The last moving housing of a robot's wrist tilts ±120° and carries the tool's gear unit. Datum: where the tilt axis (y) crosses the tool axis (x).

- y −50: tilt drive's output, spigot Ø60 × 4, nine M10 in threes at 24° on R48, about 60°, 180° and 300°, and a 6 mm locating pin at 0°.
- y +50: hollow trunnion, pilot Ø58 × 5, six M6 on R37.
- x 146: tool gear unit, spigot Ø118 × 8, flange Ø158, sixteen M6 threads and, toward +y, a 6 mm locating pin on R72; its encoder needs R57 back to x 118, with a 4 mm lead out through the trunnion at R37.
- Inside: two greased mitre gears, Ø47, backs 46 mm from the datum with their 1 mm shims. Behind the tool-axis gear, a 52 × 15 bearing takes 183 N of thrust.
- On top: Ø6 × 8 seats for the mastering gauge, one on the hub at x 0, y 20, one on the rim at x 139, y 0.

Cheeks stand 166 mm apart. A wall lies behind at x −122, −125 at z ±54 and −170 at z ±112. Peak tilt torque: 1,600 Nm. IP65; 300 a year.

Gears, bearing and two drives must hold their places to each other, so one rigid piece carries all of them: a ductile iron sand casting, machined from five sides and round the back of its flange. It is a short hub, 100 mm wide, with a waisted nose that opens to a Ø160 flange. The waist makes room for screws behind the 14 mm flange, which clears the rear wall at full tilt.

The tilt drive's nine M10 at 30 kN hold 9 × 30 × 0.15 × 0.048 = 1.9 kNm by friction, over the 1.6 peak. The tool unit has its threads in its own case, so I drill the flange through and put the M6 screws in from behind.

The bearing seat is bored from the front, in line with the gear unit's bore. A circlip holds the bearing with 0.1 mm of play and takes the mitre gear's thrust. The gears have a grease room of their own with a plug above and below. A drilled way beside it takes the encoder's lead to the trunnion.

The model, in CadQuery:

```python
"""Tilt housing."""

import math
import cadquery as cq

STOCK = 3
LEAD = 1
FIT = 0.02  # clearance of the bearing's seat and of a sliding pin, on the diameter
TIGHT = 0.03
GAUGE_SEAT = (6, 8)  # seats for the mastering gauge: diameter, depth
DRILL_POINT = 140
SPIGOT, FLANGE, CIRCLE, LOW, SEAT = 59, 79, 72, 138, 146  # reducer 6
CARRIER = 66
OUTSIDE, WIDE = 52, 15  # bearing 6304
CLIP_THICK, GROOVE, GROOVE_WIDE = 2, 55, 2.15
END_PLAY = 0.1
HUB_R, HUB_HALF, NOSE_R, NOSE_FLANGE, NOSE_ROOM = 64, 50, 65, 132, 57
BEVEL_BACK = 46
TRUNNION_PILOT = 58
TRUNNION_CIRCLE = 37
LEAD_NECK = (9, 12)  # the way of the encoder's lead is narrower at the trunnion's joint face, which seals round it: diameter, length in the trunnion
FLANGE_D = 160
X_AXIS = ((0, 0, 0), (1, 0, 0))
Y_AXIS = ((0, 0, 0), (0, -1, 0))


def polar(radius, angle):
    return radius * math.cos(math.radians(angle)), radius * math.sin(math.radians(angle))


def outline(*points):
    """A polygon; a third number rounds that corner."""
    sketch = cq.Sketch().polygon([p[:2] for p in (*points, points[0])])
    for u, v, radius in (p for p in points if len(p) > 2):
        sketch = sketch.reset().vertices(cq.selectors.NearestToPointSelector((u, v, 0))).fillet(radius)
    return sketch.reset()


def drum(axis, *profile):
    """A profile in the XY plane revolved about an axis."""
    return cq.Workplane("XY").placeSketch(outline(*profile)).revolve(360, *axis)


def drilled(places, d, depth, tap=0, thread=0, above=1):
    """Drilled holes at the places of a workplane, threaded to a depth if there is a tap."""
    r = d / 2
    profile = [(0, above), (0, -depth - r / math.tan(math.radians(DRILL_POINT / 2))), (r, -depth)]
    if tap:
        profile += [(r, -thread), (tap / 2, -thread)]
    profile.append((profile[-1][0], above))
    hole = cq.Workplane("XZ").polyline(profile).close().revolve(360, (0, 0, 0), (0, 1, 0)).val()
    return places.eachpoint(lambda loc: hole.moved(loc), True)


CARRIER_5_RING = [polar(48, middle + step) for middle in (60, 180, 300) for step in (-24, 0, 24)]

# casting
side, front = HUB_HALF + STOCK, SEAT + STOCK
hub = drum(Y_AXIS, (0, -side), (HUB_R, -side), (HUB_R + 2, -20, 100), (HUB_R + 2, 20, 100), (HUB_R, side), (0, side))
nose = drum(
    X_AXIS,
    (0, 0), (front, 0), (front, FLANGE_D / 2),
    (NOSE_FLANGE - 2, FLANGE_D / 2, 2), (NOSE_FLANGE - 2, NOSE_R, 2),
    (106, NOSE_R, 24), (62, HUB_HALF - 1, 40), (0, HUB_HALF - 4),
)
lead_boss = (
    cq.Workplane("YZ", origin=(30, (21 + HUB_HALF) / 2, 0))
    .rect(HUB_HALF - 19, 28)
    .extrude(70)
    .edges("|X")
    .fillet(8)
)
core = drum(
    X_AXIS,
    (-28, 0), (front + 5, 0), (front + 5, NOSE_ROOM - STOCK),
    (110, NOSE_ROOM - STOCK, 8), (80, 34, 4), (72, 21), (40, 21), (36, 27, 4), (-28, 27, 8),
)
trunnion_core = (
    cq.Workplane("XZ", origin=(0, side + 5, 0))
    .circle(TRUNNION_PILOT / 2 - STOCK)
    .extrude(side + 5 + 26)
    .faces("<Y")
    .edges()
    .fillet(6)
)
casting = (
    hub.union(nose)
    .edges("not(%CIRCLE or %LINE)")  # the corner where the nose meets the hub
    .fillet(8)
    .union(lead_boss)
    .cut(core)
    .cut(trunnion_core)
)

# faces of reducer 6, the carrier and the trunnion, and the back of the flange
part = (
    casting
    .cut(cq.Workplane("YZ", origin=(SEAT, 0, 0)).circle(FLANGE + 6).extrude(STOCK))
    .cut(cq.Workplane("XZ", origin=(0, -HUB_HALF, 0)).circle(CARRIER + 6).extrude(8))
    .cut(cq.Workplane("XZ", origin=(0, HUB_HALF, 0)).circle(CARRIER + 6).extrude(-8))
    .cut(cq.Workplane("YZ", origin=(NOSE_FLANGE, 0, 0)).circle(FLANGE + 6).circle(NOSE_R + 1).extrude(-4))
)

# encoder room and reducer 6 bore
part = part.cut(drum(
    X_AXIS,
    (LOW - 20, 0), (SEAT, 0), (SEAT, SPIGOT + LEAD), (SEAT - LEAD, SPIGOT),
    (LOW - 1, SPIGOT), (LOW - 1, NOSE_ROOM), (LOW - 20, NOSE_ROOM),
))

# gear room, bearing seat with its circlip groove, and mouth of the bearing seat
seat_r = (OUTSIDE + FIT) / 2
groove_end = BEVEL_BACK + WIDE + END_PLAY + CLIP_THICK  # the flank that bears
part = part.cut(drum(
    X_AXIS,
    (BEVEL_BACK - 11, 0), (86, 0), (86, 36), (72, 36),
    (72, seat_r + LEAD), (72 - LEAD, seat_r),
    (groove_end, seat_r), (groove_end, GROOVE / 2),
    (groove_end - GROOVE_WIDE, GROOVE / 2), (groove_end - GROOVE_WIDE, seat_r),
    (BEVEL_BACK, seat_r), (BEVEL_BACK, OUTSIDE / 2 - 2), (BEVEL_BACK - 11, OUTSIDE / 2 - 2),
))

# carrier pilot and trunnion bore
part = part.cut(drum(
    Y_AXIS,
    (0, -HUB_HALF), (30 + LEAD, -HUB_HALF), (30, LEAD - HUB_HALF), (30, 5 - HUB_HALF), (0, 5 - HUB_HALF),
))
part = part.cut(drum(
    Y_AXIS,
    (0, HUB_HALF - 36), (TRUNNION_PILOT / 2, HUB_HALF - 36), (TRUNNION_PILOT / 2, HUB_HALF - LEAD),
    (TRUNNION_PILOT / 2 + LEAD, HUB_HALF), (0, HUB_HALF),
))

# reducer 6 screws
part = part.cut(
    cq.Workplane("YZ", origin=(NOSE_FLANGE - 3, 0, 0))
    .polarArray(CIRCLE, 11.25, 360, 16)
    .circle(6.6 / 2)
    .extrude(SEAT - NOSE_FLANGE + 4)
)

reducer_face = cq.Workplane("YZ", origin=(SEAT, 0, 0))
carrier_face = cq.Workplane("XZ", origin=(0, -HUB_HALF, 0))
trunnion_face = cq.Workplane(cq.Plane((0, HUB_HALF, 0), (1, 0, 0), (0, 1, 0)))

# carrier screws and trunnion screws
part = part.cut(drilled(carrier_face.pushPoints(CARRIER_5_RING), 8.5, 24, 10, 21))
part = part.cut(drilled(trunnion_face.polarArray(TRUNNION_CIRCLE, 30, 360, 6), 5, 16, 6, 14))

# dowel holes
part = part.cut(drilled(carrier_face.pushPoints([(48, 0)]), 6 - TIGHT, 8))
part = part.cut(drilled(reducer_face.pushPoints([(CIRCLE, 0)]), 6 - TIGHT, 8))

# gauge seats
part = part.cut(drilled(cq.Workplane("XY", origin=(0, 20, HUB_R + 2)), *GAUGE_SEAT))
part = part.cut(drilled(cq.Workplane("XY", origin=((NOSE_FLANGE + SEAT) / 2, 0, FLANGE_D / 2)), *GAUGE_SEAT))

# plugs of the mitre gears
for sign in (1, -1):
    plug_face = cq.Workplane(cq.Plane((0, 0, sign * (HUB_R + 1.5)), (1, 0, 0), (0, 0, sign)))
    part = part.cut(drilled(plug_face, 8.5, HUB_R - 22, 10, 14))

# way of the read head's lead, and way into the trunnion
part = part.cut(drilled(cq.Workplane("YZ", origin=(96, TRUNNION_CIRCLE, 0)), 14, 63, above=17))
part = part.cut(drilled(trunnion_face.pushPoints([(TRUNNION_CIRCLE, 0)]), LEAD_NECK[0], 13))

result = part
```
